- Purpose: carries a motor and, in line with it, a short shaft with a belt pulley, so that the belt doesn't load the motor.
- Datum: the motor's mounting face and axis.
- Motor: NEMA 23, 38.1 mm pilot, four 5.1 mm holes on a 47.14 mm square through a 5 mm flange.
- Coupling: 25 mm diameter, from 8 to 38 mm. Its set screws, at 13 and 33 mm, must be reached from above.
- Shaft: 8 mm, in two 608 bearings (22 mm outside, 7 wide) at 42 to 49 and 67 to 74 mm, one on each side of a collar.
- A slotted plate 8 mm thick lies against the far end at 74 mm. Its M4 screws sit on a 44 mm square, and it covers the edge of the outer bearing.
- Load: belt pull of 100 N at 96 mm.
- Room: a square of 70 mm round the axis. 100 a year.

The belt pulls 25.5 mm beyond the outer bearing's middle, and the bearings are 25 mm apart. So the outer one carries 100 x 50.5 / 25 = 202 N and the inner one 102 N. Both must share one line, or the shaft binds.

I mill the housing from a 6061 block, 56 mm square and 74 mm long. A single 22 mm bore from the far end, 32.2 mm deep, takes both bearings, so they align without a second set-up. It ends at a 2 mm shoulder with an 18 mm hole. The bearings have 0.2 mm of float between that shoulder and the slotted plate.

From the motor's end a 38.2 mm seat takes the pilot, and a 30 mm bore clears the coupling by 2.5 mm all round. Two 6.6 mm holes in the top let a key reach its set screws. The block has M5 threads for the motor and M4 threads for the plate, and is anodised.

The part in build123d (millimetres):

```python
"""Y drive housing. Its two bearings take the belt's pull, so that the motor only turns a coupling.

Drawn where it stands in the machine: the motor's mounting face lies at x = 290, and the axis runs along +x at y = 512, z = 92.2. +y is the machine's rear, and +z is up.
"""

from typing import NamedTuple
from build123d import *

RIGHT, LEFT, BACK, FRONT, UP, DOWN = (Vector(v) for v in ((1, 0, 0), (-1, 0, 0), (0, 1, 0), (0, -1, 0), (0, 0, 1), (0, 0, -1)))
CUT = Mode.SUBTRACT
STANDING = (Align.CENTER, Align.CENTER, Align.MIN)
THREAD_PITCH = {2: 0.4, 2.5: 0.45, 3: 0.5, 4: 0.7, 5: 0.8, 6: 1, 8: 1.25, 10: 1.5}
CLEARANCE = {2: 2.4, 2.5: 2.9, 3: 3.4, 4: 4.5, 5: 5.5, 6: 6.6, 8: 9, 10: 11}
CAP = "Cap screw"
HEX = "Hexagon screw"
LEAD_IN = 0.5


class Nema(NamedTuple):
    """A motor with four holes in its face, as NEMA has them: tapped, or plain through a flange of that thickness."""
    side: float
    length: float
    holes: float
    m: float
    pilot: float
    shaft: float
    reach: float
    flat: float
    flange: float = 0


class Screws(NamedTuple):
    """A set of like screws: where their heads bear, the way they go in, and how much they pass before the thread."""
    kind: str
    m: float
    length: float
    grip: float
    way: Vector
    at: list

    def on(self, side):
        """The set on the right (1), or its mirror image on the left (-1)."""
        return self._replace(way=Vector(side * self.way.X, self.way.Y, self.way.Z), at=[(side * x, y, z) for x, y, z in self.at])

    def moved(self, place):
        return self._replace(way=(place * Pos(self.way)).position - place.position, at=[tuple((place * Pos(p)).position) for p in self.at])


def row(middle, pitch, count):
    return [middle + pitch * (k - (count - 1) / 2) for k in range(count)]


def span(middle, size):
    return middle - size / 2, middle + size / 2


def grid(xs, ys, zs):
    """Every point that the given coordinates make."""
    xs, ys, zs = (v if isinstance(v, (list, tuple)) else [v] for v in (xs, ys, zs))
    return [(x, y, z) for x in xs for y in ys for z in zs]


NEMA_23 = Nema(56.4, 56, 47.14, 5, 38.1, 8, 21, 15, 5)
BEARINGS = {"6900": (10, 13.8, 22, 6), "708": (8, 12.5, 22, 7), "608": (8, 12.5, 22, 7), "688": (8, 10.6, 16, 5), "686": (6, 8.2, 13, 5)}  # bore, inner ring, outside, width
Y_MOTOR_X = 290
Y_MOTOR_Y = 512
Y_MOTOR_Z = 92.2
MOTOR_PLATE = 8
Y_PLATE_X = 364
Y_HOUSING = 56
JACK_COLLAR = (11, 18)
JACK_FLOAT = 0.2
JACK_BEARINGS = [Y_PLATE_X - BEARINGS["608"][3] - k * (BEARINGS["608"][3] + JACK_COLLAR[1]) for k in (1, 0)]  # their left faces
COUPLING_X, COUPLING, COUPLING_SCREW_PITCH = 313, (25, 30), 20
Y_MOTOR_SCREWS = Screws(CAP, NEMA_23.m, 12, NEMA_23.flange, RIGHT, grid(Y_MOTOR_X - NEMA_23.flange, row(Y_MOTOR_Y, NEMA_23.holes, 2), row(Y_MOTOR_Z, NEMA_23.holes, 2)))
Y_HOUSING_SCREWS = Screws(HEX, 4, 16, MOTOR_PLATE, LEFT, grid(Y_PLATE_X + MOTOR_PLATE, row(Y_MOTOR_Y, 44, 2), row(Y_MOTOR_Z, 44, 2)))  # a spanner reaches them from the rear


def seated(at, way, across=None):
    """The place of a part whose own z points along way."""
    return Plane(at, x_dir=across, z_dir=way).location


def boss(d, at, way, length, start=0.0, mode=Mode.ADD):
    with Locations(*[seated(Vector(p) + way * start, way) for p in at]):
        Cylinder(d / 2, length, align=STANDING, mode=mode)


def hole(d, at, way, depth, start=0.0):
    boss(d, at, way, depth, start, CUT)


def countersink(mouth, d, at, way):
    with Locations(*[seated(p, way) for p in at]):
        Cone(mouth / 2, d / 2, (mouth - d) / 2, align=STANDING, mode=CUT)


def seat(d, at, way, depth):
    """A bore that fits, with its lead-in."""
    hole(d, at, way, depth)
    countersink(d + 2 * LEAD_IN, d, at, way)


def tapped(m, at, way, depth, start=0.0, blind=True):
    """A thread at its major diameter; a blind one has its core hole two pitches deeper."""
    hole(m, at, way, depth, start)
    if blind:
        hole(round(m - THREAD_PITCH[m], 1), at, way, depth + 2 * THREAD_PITCH[m], start)


def threads(screws, through=0.0):
    """Tapped holes for a set of screws: blind, or through a wall of that thickness."""
    tapped(screws.m, screws.at, screws.way, through or screws.length - screws.grip + 1.5 * THREAD_PITCH[screws.m], screws.grip, not through)


def outline(*corners):
    """A sketch through corners (u, v), rounded where they are (u, v, radius)."""
    with BuildSketch() as shape:
        Polygon(*[c[:2] for c in corners], align=None)
        for u, v, radius in (c for c in corners if len(c) == 3):
            fillet(shape.vertices().sort_by_distance((u, v, 0))[0], radius)
    return shape.sketch


def window(us, vs, radius):
    return Pos(sum(us) / 2, sum(vs) / 2) * Sketch(outline(*[(i * (us[1] - us[0]) / 2, j * (vs[1] - vs[0]) / 2, radius) for i, j in ((-1, -1), (1, -1), (1, 1), (-1, 1))]).faces())


def slab(sketch, axis, limits, mode=Mode.ADD):
    """Extrudes a sketch between two limits on an axis. Its (u, v) are (y, z) along x, (x, z) along y and (x, y) along z."""
    plane, way = {"x": (Plane.YZ, RIGHT), "y": (Plane.XZ, BACK), "z": (Plane.XY, UP)}[axis]
    extrude(Pos(way * min(limits)) * (plane * sketch), amount=abs(limits[1] - limits[0]), dir=way, mode=mode)


left, right, floor = [(Y_MOTOR_X, Y_MOTOR_Y, Y_MOTOR_Z)], [(Y_PLATE_X, Y_MOTOR_Y, Y_MOTOR_Z)], JACK_BEARINGS[0] - JACK_FLOAT
with BuildPart() as housing:
    slab(window(span(Y_MOTOR_Y, Y_HOUSING), span(Y_MOTOR_Z, Y_HOUSING), 2), "x", (Y_MOTOR_X, Y_PLATE_X))
    seat(NEMA_23.pilot + 0.1, left, RIGHT, 2.5)
    hole(COUPLING[0] + 5, left, RIGHT, floor - 2 - Y_MOTOR_X)
    seat(BEARINGS["608"][2], right, LEFT, Y_PLATE_X - floor)
    hole(18, right, LEFT, Y_PLATE_X - Y_MOTOR_X)
    hole(CLEARANCE[6], grid(row(COUPLING_X, COUPLING_SCREW_PITCH, 2), Y_MOTOR_Y, Y_MOTOR_Z), UP, Y_HOUSING)  # the coupling's set screws pass
    threads(Y_MOTOR_SCREWS)
    threads(Y_HOUSING_SCREWS)

result = housing.part
```
